In front of a 1.6 GHz radar antenna on an inspection robot, a cover must keep off stones and spray without blocking the signal. From its middle, it rests on four metal pillars at (±110, ±110), each with a collar 8 mm in diameter and 3 mm high that passes through it and takes the force of an M5 screw with a 15 mm washer. It lies inside a metal frame 256 mm square, 8 mm in front of the antenna, must come off on its own, and sees temperature swings of about 30 degrees; five a year are enough.

Metal would block the radar, so the cover is 3 mm black ABS, cut from sheet on a CNC router. A laser would melt its edges and give off hydrogen cyanide. In ABS the radar's wave is over 100 mm long, so 3 mm disturbs it little.

The thickness equals the collars' height. The washers therefore pull down on metal, and the plastic is held without being squeezed, so it does not creep or crack round the screws.

ABS grows more than the aluminium frame, by about 67 millionths per degree. Over 30 degrees and 156 mm from the middle to a hole, that is 0.3 mm. The 9 mm holes leave 0.5 mm round each collar, and the 255 mm outline leaves 0.5 mm to the frame, so it can move both ways. The washers still overlap the holes' edges by 3 mm.

The part in build123d (millimetres):

```python
"""Radome."""

from build123d import *

THIN = 2
STRUT_TIP = 110
PANEL = 260
RADOME_T = 3
RADOME_HOLE = 9


def corners_of(width, height):
    return [(x * width / 2, y * height / 2) for x in (-1, 1) for y in (-1, 1)]


STRUT_TIPS = corners_of(2 * STRUT_TIP, 2 * STRUT_TIP)


def holes(points, d, plane=Plane.XY):
    """Circles of one size, to be cut through a piece."""
    with BuildSketch(plane) as circles:
        with Locations(*points):
            Circle(d / 2)
    return circles.sketch


with BuildPart() as radome:
    with BuildSketch():
        RectangleRounded(PANEL - 2 * THIN - 1, PANEL - 2 * THIN - 1, 2)
    extrude(amount=RADOME_T)
    extrude(holes(STRUT_TIPS, RADOME_HOLE), amount=RADOME_T, mode=Mode.SUBTRACT)

result = radome.part
```
